A lathe chuck closes its jaws with a sliding wedge. Design the sliding jaw that carries the user's top jaw. Radii are from the chuck's axis with the jaw closed, depths from its face; it travels 3.7 mm outward.

- Guideway: 35 mm neck; 59 mm rail slot, 14 to 29 mm deep; 27 mm channel to 33 mm; body radius 105 mm. From 28 mm depth the body is hollow to radius 65 mm, and a round-ended pocket 18 mm wide runs on to radius 81 mm, down to 49 mm depth.
- Wedge: T-groove 36 mm wide and 12 mm radially, mouth 20.5 mm, leaning outward 13 degrees to the rear. Its floor is at radius 32 mm at the wedge's front, which is 44 mm deep closed and 28 mm open. Hook room ends at 64.5 mm depth. The plunger that carries the groove has a radius of 65 mm.
- Top jaw: 1.5 mm x 60 degree serration; T-nut with 14 mm neck and 21 x 8.5 mm foot.
- A fixed cover, underside 6 mm deep, reaches radius 34.5 mm; chips must not pass under it. Its sleeve, of 28 mm radius, runs to 47 mm depth.
- For assembly, before the cover goes on, all four jaws move 4.6 mm inside closed.
- Grip 23.5 kN, 21 mm ahead of the face.
- Grease from the rim to the rails and the wedge faces.
- 1,600 a year.

A hard skin for the slides and a tough core for the hook point to case-hardened 20MnCr5. At 1,600 a year a drop-forged blank saves cutting the hook out of a block three times the jaw's weight. Slides, hook and teeth are ground after hardening.

The rails are 57 mm wide and the neck 34.96 mm, for 0.04 mm play. The hook is 34 mm wide and 11.92 mm thick, measured radially, and narrows to a 14 mm web that passes the groove's mouth. R3 fillets at the lips and R16 where the web meets the slide ease the bending.

The T-slot ends blind at radius 35.5 mm, and a solid heel runs 0.3 mm under the cover, so chips find no channel under it. Bevels of 7 mm on the heel let the four jaws pass inside closed without touching.

A gallery from the outer end feeds shallow grooves on the rails and hook. Cross holes in the rails take off a little weight.

CAD program (CadQuery, mm):

```python
"""Master jaw."""

from math import radians, sqrt, tan
import cadquery as cq

PITCH = {4: 0.7, 5: 0.8, 6: 1, 8: 1.25, 10: 1.5, 12: 1.75, 60: 2}  # ISO 261
EDGE = 0.5
PLAY = 0.04  # ground slides
WEDGE, STROKE = 13, 16
SLOPE = tan(radians(WEDGE))
LEAD = 1  # chamfers that lead the hooks into the wedge grooves
BODY_L = 91
COVER_SEAT_H = 6
CAVITY_Z = -28
WAY_W = 35
RAIL_TOP = -14
RAIL_FLOOR = -29
MARK_X, MARK_W, MARK_L = 90, 0.6, 5  # index line's place, width and length; read against marks on the chuck's face
GROOVE_X = 32
GROOVE_T = 12
HEEL, TOE, JAW_END, JAW_TOP = 28.5, 35, 100, 3
HEEL_Z, HEEL_BEVEL = -COVER_SEAT_H - 0.3, 7  # runs close under the cover and clears the next jaw
RAIL_W, RAIL_BEVEL = 57, 3.5
KEEL_W, KEEL_Z = 25, -31.5
RUNOUT_Z, RUNOUT_H, RUNOUT_R = RAIL_TOP + 0.15, 4, 1.5  # relief for the grinding wheel
SLOT_W = 14  # 8 inch jaw standard
SLOT_HEAD_W, SLOT_LIP, SLOT_FLOOR = 22, -5, -14.5  # square corners of a T-slot cutter
SLOT_END = 46.5  # centre of its blind end, which keeps chips from the wedge
HOOK_W, HOOK_Z, LIP_R = 34, -64, 3
WEB_W, WEB_TIP, WEB_X, WEB_R = 14, 53, 67, 16
ARCH_X, ARCH_Z, ARCH_R, KEEL_R = 62, -22, 5, 2  # room for the plunger's lips
ROOT_Z = CAVITY_Z + 1
LIGHTEN_D, LIGHTEN_Z, LIGHTENING = 8, (RAIL_TOP + RAIL_FLOOR) / 2, ((78, 23), (89, 19))  # (x, depth)
NIPPLE_Z, NIPPLE_SINK_D = -23, 14
NIPPLE_SINK_H, NIPPLE_TAP, NIPPLE_DEPTH, GALLERY_X = 10, 6, 8, 40
GREASE_D, RAIL_FEED = 3, (68.5, 21.5)  # (x, y)
RISER_X, HOOK_FEED_D, HOOK_FEED_Y, HOOK_FEED_Z = 44, 2.5, 13.5, -51  # outlets that the plunger always covers
PLUG_TAP = 5
PLUG_DEPTH = 6.4
TRACK_D, TRACK_H, TRACK_TOP, TRACK_UNDER = 6, 0.8, (38, 80), (69, 93)  # grease grooves
TOOTH_PITCH, TOOTH_ANGLE, TOOTH_TIP, FIRST_GAP = 1.5, 60, 0.25, 1
GAP_W = TOOTH_PITCH - TOOTH_TIP
TOOTH_H = GAP_W / 2 / tan(radians(TOOTH_ANGLE / 2))  # pointed roots


def rail_edges(x, z):
    return [cq.Workplane("ZX", origin=(x, RAIL_W / 2, z)), cq.Workplane("XZ", origin=(x, -RAIL_W / 2, z))]


def symmetric(*half):
    """A closed section from its right half, given bottom to top."""
    return [*half, *[(-u, v) for u, v in reversed(half)]]


def core(size):
    """The tap drill."""
    return round(size - PITCH[size], 1)


def groove_floor(z):
    """Distance of a wedge groove's floor from the axis, with the chuck closed."""
    return GROOVE_X + (CAVITY_Z - STROKE - z) * SLOPE


def hook_back(z):
    return groove_floor(z) + PLAY


def hook_lip(z):
    return groove_floor(z) + GROOVE_T - PLAY


KNEE_Z = (hook_back(0) - HEEL) / SLOPE
HOOK_BACK = [(HEEL, ROOT_Z), (HEEL, KNEE_Z), (hook_back(HOOK_Z + LEAD), HOOK_Z + LEAD),
             (hook_back(HOOK_Z) + LEAD, HOOK_Z)]
RELIEF = [(WEB_X + WEB_R, KEEL_Z), (ARCH_X, KEEL_Z), (ARCH_X, ARCH_Z), (hook_lip(ARCH_Z), ARCH_Z),
          (hook_lip(HOOK_Z + LEAD), HOOK_Z + LEAD), (hook_lip(HOOK_Z + LEAD) - GROOVE_T, HOOK_Z + LEAD - GROOVE_T)]
HOOK_FEED = cq.Location((hook_back(HOOK_FEED_Z), 0, HOOK_FEED_Z), (0, -90 - WEDGE, 0))
PLUGS = [*rail_edges(RAIL_FEED[0], NIPPLE_Z), cq.Workplane("YX", origin=(RISER_X, 0, HOOK_Z))]
JAW_PLAN = [(x, -y) for y, x in symmetric(
    (RAIL_W / 2 - HEEL_BEVEL, HEEL), (RAIL_W / 2, HEEL + HEEL_BEVEL),
    (RAIL_W / 2, JAW_END - RAIL_BEVEL), (WAY_W / 2 + EDGE, JAW_END))]


def tooth_gaps(start, end):
    """The gaps run on past both ends, so that the end teeth have both their flanks."""
    return [start + FIRST_GAP + i * TOOTH_PITCH for i in range(-1, int((end - start) / TOOTH_PITCH) + 1)]


def serration(start, end, z):
    """The vee gaps of a face whose tooth tips lie at z."""
    return (
        cq.Sketch()
        .push([(x, z) for x in tooth_gaps(start, end)])
        .polygon([(-GAP_W / 2, 0), (0, -TOOTH_H), (GAP_W / 2, 0), (0, TOOTH_H), (-GAP_W / 2, 0)])
        .reset()
    )


def track(start, end):
    """A ball mill's pass along x."""
    r = TRACK_D / 2
    d = r / sqrt(2)
    return (
        cq.Workplane("XY")
        .moveTo(start - r, 0)
        .threePointArc((start - d, d), (start, r))
        .lineTo(end, r)
        .threePointArc((end + d, d), (end + r, 0))
        .close()
        .revolve(360, (0, 0, 0), (1, 0, 0))
    )


def relief():
    """Room for one of the plunger's lips, beside the hook's web."""
    return (
        cq.Workplane("XZ", origin=(0, -WEB_W / 2, 0))
        .polyline([*RELIEF, (RELIEF[0][0], RELIEF[-1][1])])
        .close()
        .extrude(RAIL_W / 2)
        .edges("|Y and >Z")
        .fillet(ARCH_R)
        .edges("|Y")
        .edges(cq.selectors.NearestToPointSelector((ARCH_X, 0, KEEL_Z)))
        .fillet(KEEL_R)
        .faces(">Y")
        .edges()
        .fillet(LIP_R)
    )


neck, top, floor = (WAY_W - PLAY) / 2, RAIL_TOP - PLAY / 2, RAIL_FLOOR + PLAY / 2
cheek = relief()

# Slide
jaw = (
    cq.Workplane("YZ")
    .polyline(symmetric((KEEL_W / 2, KEEL_Z), (KEEL_W / 2, floor), (RAIL_W / 2, floor), (RAIL_W / 2, top),
                        (neck, top), (neck, JAW_TOP), (SLOT_W / 2, JAW_TOP), (SLOT_W / 2, HEEL_Z)))
    .close()
    .extrude(JAW_END)
)
runouts = (
    cq.Workplane("YZ", origin=(0, 0, RUNOUT_Z + RUNOUT_H / 2))
    .rarray(2 * (neck + RUNOUT_R), 1, 2, 1)
    .rect(4 * RUNOUT_R, RUNOUT_H)
    .extrude(JAW_END)
    .edges("|X")
    .fillet(RUNOUT_R)
)
plan = cq.Workplane("XY", origin=(0, 0, -BODY_L)).polyline(JAW_PLAN).close().extrude(2 * BODY_L)
slot_head = (
    cq.Workplane("XY", origin=(JAW_END, 0, SLOT_FLOOR))
    .slot2D(2 * (JAW_END - SLOT_END) + SLOT_HEAD_W, SLOT_HEAD_W)
    .extrude(SLOT_LIP - SLOT_FLOOR)
)
above_heel = cq.Workplane("XY", origin=(0, 0, HEEL_Z)).box(2 * TOE, RAIL_W, BODY_L, centered=(True, True, False))
below_root = (
    cq.Workplane("XY", origin=(0, 0, ROOT_Z - BODY_L))
    .box(2 * (hook_lip(ROOT_Z) + ARCH_R), RAIL_W, BODY_L, centered=(True, True, False))
)
jaw = jaw.cut(runouts).intersect(plan).cut(slot_head).cut(above_heel).cut(below_root)
for x, depth in LIGHTENING:
    for edge in rail_edges(x, LIGHTEN_Z):
        jaw = jaw.copyWorkplane(edge).hole(LIGHTEN_D, depth)

# Hook, thinned to a web behind its lips
hook = (
    cq.Workplane("XZ", origin=(0, HOOK_W / 2, 0))
    .polyline([*HOOK_BACK, (WEB_TIP, HOOK_Z), (WEB_TIP, ROOT_Z)])
    .close()
    .extrude(HOOK_W)
)
web = (
    cq.Workplane("XZ", origin=(0, KEEL_W / 2, 0))
    .polyline([(WEB_TIP, ROOT_Z), (WEB_TIP, HOOK_Z), (WEB_X, KEEL_Z), (WEB_X + WEB_R, KEEL_Z)])
    .close()
    .extrude(KEEL_W)
    .edges("|Y")
    .edges(cq.selectors.NearestToPointSelector((WEB_X, 0, KEEL_Z)))
    .fillet(WEB_R)
)
jaw = jaw.union(hook).union(web).cut(cheek).cut(cheek.mirror("XZ"))

# Grease ways: every outlet lies on a covered sliding face
nipple = cq.Workplane("YZ", origin=(JAW_END, 0, NIPPLE_Z))
jaw = jaw.copyWorkplane(nipple).cboreHole(NIPPLE_TAP, NIPPLE_SINK_D, NIPPLE_SINK_H, NIPPLE_SINK_H + NIPPLE_DEPTH)
jaw = jaw.copyWorkplane(nipple).hole(core(NIPPLE_TAP), JAW_END - GALLERY_X)
for plug, depth in zip(PLUGS, (RAIL_W / 2, RAIL_W / 2, NIPPLE_Z - HOOK_Z)):
    jaw = jaw.copyWorkplane(plug).cboreHole(core(PLUG_TAP), PLUG_TAP, PLUG_DEPTH, depth)
jaw = (
    jaw.copyWorkplane(cq.Workplane("XY"))
    .pushPoints([RAIL_FEED, (RAIL_FEED[0], -RAIL_FEED[1])])
    .hole(GREASE_D, BODY_L)
)
for ends, z in ((TRACK_TOP, top - TRACK_H + TRACK_D / 2), (TRACK_UNDER, floor + TRACK_H - TRACK_D / 2)):
    for y in (RAIL_FEED[1], -RAIL_FEED[1]):
        jaw = jaw.cut(track(*ends).translate((0, y, z)))
jaw = (
    jaw.copyWorkplane(cq.Workplane(cq.Plane(HOOK_FEED)))
    .pushPoints([(0, -HOOK_FEED_Y), (0, 0), (0, HOOK_FEED_Y)])
    .hole(HOOK_FEED_D, GROOVE_T)
)
across = HOOK_FEED * cq.Location((0, 0, TRACK_D / 2 - TRACK_H)) * cq.Location((0, 0, 0), (0, 0, 1), 90)
jaw = jaw.cut(cq.Workplane(obj=track(-HOOK_FEED_Y, HOOK_FEED_Y).val().moved(across)))

# Teeth and index line
teeth = (
    cq.Workplane("XZ", origin=(0, WAY_W, 0))
    .placeSketch(serration(TOE, JAW_END, JAW_TOP))
    .extrude(2 * WAY_W)
)
mark = cq.Workplane("XY", origin=(MARK_X, -neck, JAW_TOP)).polygon(4, MARK_W).extrude(-MARK_L)
jaw = jaw.cut(teeth).cut(mark)

result = jaw
```
